One piece must hold a robot's whole base drive, so that it can be built on the bench and lowered into the column. Heights are from the reducer's flange seat. The reducer has a 142 mm flange, 11 mm thick, with twelve M5 on 132 mm, and a 120 mm body below it. The column offers a 202 mm bore whose top lies at 14 mm, with a ledge at 7 mm, open to 178 mm inside, with twelve M5 on 188 mm and a 4 mm dowel at 94 mm radius standing 3.5 mm proud. A motor plate hangs with its top 66 mm below, on M6 posts at (−33, ±58) and (0, ±67). The turret above carries a lip seal for a 150 mm shaft between 15.5 and 23.5 mm, and turns at 175°/s. Loads are 333 N m in turning and 550 N m tipping. Splash must stay out; 300 a year.

Everything here is round and must be concentric, so I turn it from 6061 and bore the reducer's seat in the same chucking as the 201.92 mm rim that centres it in the column.

The rim is 7 mm thick and lies flush with the column's top. Twelve countersunk M5 hold it; tipping adds up to 4 × 550 / (12 × 0.188) = 975 N to each. A step under the rim takes an O-ring. The screw holes lie 5 mm inside that ring and open on the wet side, where splash could creep past dry heads into the column, so each screw goes in with sealant under its head and on its thread.

A collar 150 mm across rises to 22.5 mm, 1 mm short of the turret, and the lip seal runs on it. The reducer's flange and screws lie inside, in a 144 mm cup, and stay dry. A lip would wear bare aluminium, so the collar is hard anodised and then polished, with the reducer's seat, the rim and the threads masked.

The floor is 16 mm thick, which gives the reducer's screws long threads and leaves exactly 50 mm for the motor posts. Those threads fall between the reducer's.

The model, in FreeCAD:

```python
"""J1 carrier."""

import math
import FreeCAD as App
import Part
from FreeCAD import Vector

LEAD_IN = 0.5
WIDE_FIT = 0.08
CLEAR = {3: 3.4, 4: 4.5, 5: 5.5, 6: 6.6, 8: 9}
SUNK_HEAD = 2.24  # ISO 10642: head across, in thread diameters
PIN_D = 4
BASE_H = 227
CARRIER_D, CARRIER_T, CARRIER_FLOOR, CARRIER_CUP, CARRIER_GRIP = 202, 7, 16, 160, 148
CARRIER_PCD = 188
BASE_SCREW = 5

J1_OD, J1_PCD, J1_COUNT, J1_THREAD = 142, 132, 12, 5
J1_LOWER = 120  # body across, on the input side
J1_HEIGHT = 26  # of the output face
OUTPUT_PILOT = 2.5  # depth of the recess that centres a link on an output
SEAL_TURRET = (150, 170, 8)
CARRIER_RING = (197, 2)
J1_SEAT = 213
J1_SPACER = (6, 50, 10, 10)
J1_POSTS = [(x, s * y) for x, y in ((-33, 58), (0, 67)) for s in (1, -1)]


def polar(radius, angle):
    return radius * math.cos(math.radians(angle)), radius * math.sin(math.radians(angle))


def ring(pcd, count, start=0.5):
    """A circle of holes, the first a share of a pitch from the first axis."""
    return [polar(pcd / 2, 360 * (k + start) / count) for k in range(count)]


def spun(profile):
    """A solid of revolution about z from (radius, height) corners."""
    points = [Vector(r, 0, z) for r, z in profile]
    face = Part.Face(Part.makePolygon(points + points[:1]))
    return face.revolve(Vector(0, 0, 0), Vector(0, 0, 1), 360)


def broken(corners_):
    """A turned outline from (radius, height) corners; a third figure chamfers that corner."""
    points = []
    for k, (r, z, *size) in enumerate(corners_):
        for other in (corners_[k - 1], corners_[(k + 1) % len(corners_)]) if size else ():
            share = size[0] / math.hypot(other[0] - r, other[1] - z)
            points.append((r + (other[0] - r) * share, z + (other[1] - z) * share))
        points += [] if size else [(r, z)]
    return points


# The collar is hard anodised and polished for the lip seal; the reducer's seat, the rim and the threads are masked
CUP_H, COLLAR_H, CUP_R = BASE_H - J1_SEAT, J1_HEIGHT - OUTPUT_PILOT - 1, J1_OD / 2 + 1
GLAND_R, GLAND_H = CARRIER_RING[0] / 2 - 0.2, CUP_H - CARRIER_T + 0.75 * CARRIER_RING[1]
PILOT_R = (CARRIER_D - WIDE_FIT) / 2
CARRIER = broken([(J1_LOWER / 2, -CARRIER_FLOOR), (CARRIER_GRIP / 2, -CARRIER_FLOOR, LEAD_IN),
                  (CARRIER_GRIP / 2, -7), (CARRIER_CUP / 2, -7, 1), (CARRIER_CUP / 2, CUP_H - CARRIER_T),
                  (GLAND_R, CUP_H - CARRIER_T), (GLAND_R, GLAND_H), (PILOT_R, GLAND_H, 0.3),
                  (PILOT_R, CUP_H), (SEAL_TURRET[0] / 2, CUP_H), (SEAL_TURRET[0] / 2, COLLAR_H, 1),
                  (CUP_R, COLLAR_H, LEAD_IN), (CUP_R, 0), (J1_LOWER / 2, 0, LEAD_IN)])

cuts = []

# The base screws lie inside the O-ring, so they go in with sealant under the head and on the thread
r = CLEAR[BASE_SCREW] / 2
lead = SUNK_HEAD * BASE_SCREW / 2 - r
screw = spun([(0, CUP_H), (r + lead, CUP_H), (r, CUP_H - lead), (r, CUP_H - CARRIER_T), (0, CUP_H - CARRIER_T)])
cuts += [screw.translated(Vector(x, y, 0)) for x, y in ring(CARRIER_PCD, 12)]

# J1 reducer threads
cuts += [Part.makeCylinder(J1_THREAD / 2, CARRIER_FLOOR, Vector(x, y, -CARRIER_FLOOR))
         for x, y in ring(J1_PCD, J1_COUNT)]

# motor plate threads
cuts += [Part.makeCylinder(J1_SPACER[0] / 2, CARRIER_FLOOR, Vector(x, y, -CARRIER_FLOOR))
         for x, y in J1_POSTS]

# dowel hole
cuts.append(Part.makeCylinder((PIN_D + 0.2) / 2, 4, Vector(CARRIER_PCD / 2, 0, CUP_H - CARRIER_T)))

result = spun(CARRIER).cut(cuts)
Part.show(result)
```
